- Closes one end of a pallet shuttle's welded body and carries four wheels. 400 a year; the same plate must fit both ends.
- Datum: middle of the plate, heights from the rail on which the shuttle stands with its other eight wheels. This plate's wheels, 116 mm across, then hang 36 mm over it.
- Stub axles with 20 mm spigots at ±218 and ±348, height 94. Each wheel may load its axle with 4.6 kN, 40 mm outside the plate.
- A cross shaft at +283 or −283, height 125, in a bearing 42 mm across and 12 wide that must float 1 mm.
- Two side plates and two partitions join the inner face.
- Outside: range sensor at height 96 with screws at ±18 and a cable; a gear guard at the shaft; cover spacers at ±104, height 65; a lowering handle, M12 × 1, at +144 or −144, height 80.
- On top, at height 167: deck seat (M6 at ±22), cover (M5 at ±200).
- The shuttle, 320 kg without its load, must be hoisted, and towed by a hook.
- Room: 834 wide, nothing below 44. Welding moves the frame by up to 1 mm.

Axles and shaft must stay parallel although welding moves the frame. So the plate is laser-cut from 18 mm S355, welded in, then faced to 15 mm and bored in place. It measures 770 × 121 mm.

The axle holes are plain 20 mm bores. Each bearing seat is 42 mm wide and 13 mm deep, which gives the 12 mm bearing its 1 mm of float. A 36 mm hole behind it leaves a 2 mm lip as a stop. Both seats are bored though only one is used, so one plate serves either end. Between seat and axle hole 72 − 21 − 10 = 41 mm of steel remain.

Two 20 mm holes at ±48, height 68, take the tow hook. The top edge has M8 threads at ±74 for eye bolts, 16 mm deep, beside those for deck seat and cover. In 15 mm of plate an M8 keeps 3.5 mm of wall on each side.

Four eye bolts, two to an end, lift the 320 kg. An M8 one is rated for 140 kg straight up. Shared evenly, each bears 80 kg, but on four plain slings two may bear it all, 160 kg each. The bolt's 20 mm collar also overhangs the 15 mm edge, so a slanting pull would bend it. So the shuttle must be hoisted empty, from a beam with a pivoted crossbar at each end, which shares the load and pulls straight up.

The model, in build123d:

```python
"""End plate, drawn lying down: x runs along it from its middle, y is the height over the rail, z runs outward from the inner face."""

import math
from build123d import *

AISLE_Z = 94
AISLE_X = 283
AISLE_PAIR = 130
AXLE_HOLE = 20
MODULE = 2
PINION_TEETH = 22
AISLE_TEETH = 50
SHAFT_BEARING = (20, 42, 12, 27)
SEAT_LIP = 36
SEAT_DEEP = SHAFT_BEARING[2] + 1  # the shaft's end bearings float 1 each way; a third one, inside the body, locates it
LANE_GUARD_BOLTS = [(-16, 28), (16, 28)]  # from the pinion
AISLE_GUARD_BOLTS = LANE_GUARD_BOLTS + [(0, -60)]
AISLE_SHAFT_Z = AISLE_Z + math.sqrt((MODULE * (PINION_TEETH + AISLE_TEETH) / 2) ** 2 - (AISLE_PAIR / 2) ** 2)
PLATE_T = 15
FRAME_Z0, FRAME_Z1 = 46, 167
END_HALF = 385
TOW_EYE, TOW_EYES = 20, [(-48, 68), (48, 68)]  # in each end plate; a rescue hook reaches them under the cover
HANDLE_AT = (144, 80)
HANDLE_M = 12
HOIST_X = (-74, 74)
HOIST_TAP = 16
SEAT_SCREWS = (-22, 22)
COVER_SCREWS, COVER_TOP_SCREWS = [(-104, 65), (104, 65)], (-200, 200)
SEAT_TAP = 14
FLANGE_TAP = 11
RANGER_Z = 96
UNIT_BOLTS = {"ranger": 36, "hub": 70, "reader": 30, "eye": 12}
PITCH = {3: 0.5, 4: 0.7, 5: 0.8, 6: 1, 8: 1.25, 10: 1.5, 12: 1.75}
CLEARANCE = {3: 3.4, 4: 4.5, 5: 5.5, 6: 6.6, 8: 9, 12: 13.5}
DRILL_POINT = 0.3  # 118 degrees: times the diameter
ADD, CUT = Mode.ADD, Mode.SUBTRACT
Y = Vector(0, 1, 0)
Z = Vector(0, 0, 1)
STANDING = (Align.CENTER, Align.CENTER, Align.MIN)


def block(x0, x1, y0, y1, z0, z1, mode=ADD):
    with Locations(((x0 + x1) / 2, (y0 + y1) / 2, (z0 + z1) / 2)):
        Box(abs(x1 - x0), abs(y1 - y0), abs(z1 - z0), mode=mode)


def pegs(points, way, d, length, mode=ADD):
    with Locations(*[Plane(point, z_dir=way) for point in points]):
        Cylinder(d / 2, length, align=STANDING, mode=mode)


def holes(points, way, d, depth):
    pegs(points, way, d, depth, CUT)


def cones(points, way, d, depth):
    with Locations(*[Plane(point, z_dir=way) for point in points]):
        Cone(d / 2, 0, depth, align=STANDING, mode=CUT)


def drilled(points, way, d, depth):
    """Blind holes that end in the drill's point."""
    holes(points, way, d, depth)
    cones([Vector(point) + way * depth for point in points], way, d, DRILL_POINT * d)


def tapped(points, way, m, depth, pitch=None):
    """Blind threads, drilled two pitches deeper."""
    pitch = pitch or PITCH[m]
    drilled(points, way, tap_drill(m, pitch), depth + 2 * pitch)
    holes(points, way, m, depth)


def tap_drill(m, pitch):
    return round(m - pitch + 0.001, 1)


def lead_in(points, way, d, width):
    """A chamfer round the mouths of bores that run that way."""
    with Locations(*[Plane(point, z_dir=way) for point in points]):
        Cone(d / 2 + width, d / 2, width, align=STANDING, mode=CUT)


def on_face(points, z):
    return [(x, y, z) for x, y in points]


def pair_of(at, pitch):
    return [(at[0] - pitch / 2, at[1]), (at[0] + pitch / 2, at[1])]


def round_each(centres, pattern):
    return [(x + across, y + up) for x, y in centres for across, up in pattern]


AISLE_AXLES = [(x + step * AISLE_PAIR / 2, AISLE_Z) for x in (-AISLE_X, AISLE_X) for step in (-1, 1)]
AISLE_SEATS = [(-AISLE_X, AISLE_SHAFT_Z), (AISLE_X, AISLE_SHAFT_Z)]
END_RANGER_BOLTS = pair_of((0, RANGER_Z), UNIT_BOLTS["ranger"])
AISLE_GUARD_M4 = round_each(AISLE_SEATS, AISLE_GUARD_BOLTS)
HANDLE_HOLES = pair_of((0, HANDLE_AT[1]), 2 * HANDLE_AT[0])
CABLE_HOLE, LEAD_IN = 16, 0.6


def axle_and_bearing_seats(axles, seats):
    """Both seats are bored, so that one plate serves either side."""
    holes(on_face(axles, 0), Z, AXLE_HOLE, PLATE_T)
    holes(on_face(seats, 0), Z, SEAT_LIP, PLATE_T)
    holes(on_face(seats, PLATE_T), -Z, SHAFT_BEARING[1], SEAT_DEEP)
    for points, d in ((axles, AXLE_HOLE), (seats, SHAFT_BEARING[1])):
        lead_in(on_face(points, PLATE_T), -Z, d, LEAD_IN)


with BuildPart() as plate:
    block(-END_HALF, END_HALF, FRAME_Z0, FRAME_Z1, 0, PLATE_T)
    axle_and_bearing_seats(AISLE_AXLES, AISLE_SEATS)
    holes([(0, RANGER_Z, 0)], Z, CABLE_HOLE, PLATE_T)
    holes(on_face(TOW_EYES, 0), Z, TOW_EYE, PLATE_T)
    holes(on_face(HANDLE_HOLES, 0), Z, HANDLE_M, PLATE_T)  # M12 x 1
    holes(on_face(END_RANGER_BOLTS, 0), Z, CLEARANCE[4], PLATE_T)
    holes(on_face(COVER_SCREWS + AISLE_GUARD_M4, 0), Z, 4, PLATE_T)  # M4, for the standoffs and the gear guard
    tapped([(x, FRAME_Z1, PLATE_T / 2) for x in SEAT_SCREWS], -Y, 6, SEAT_TAP)
    tapped([(x, FRAME_Z1, PLATE_T / 2) for x in COVER_TOP_SCREWS], -Y, 5, FLANGE_TAP)
    tapped([(x, FRAME_Z1, PLATE_T / 2) for x in HOIST_X], -Y, 8, HOIST_TAP)

result = plate.part
```
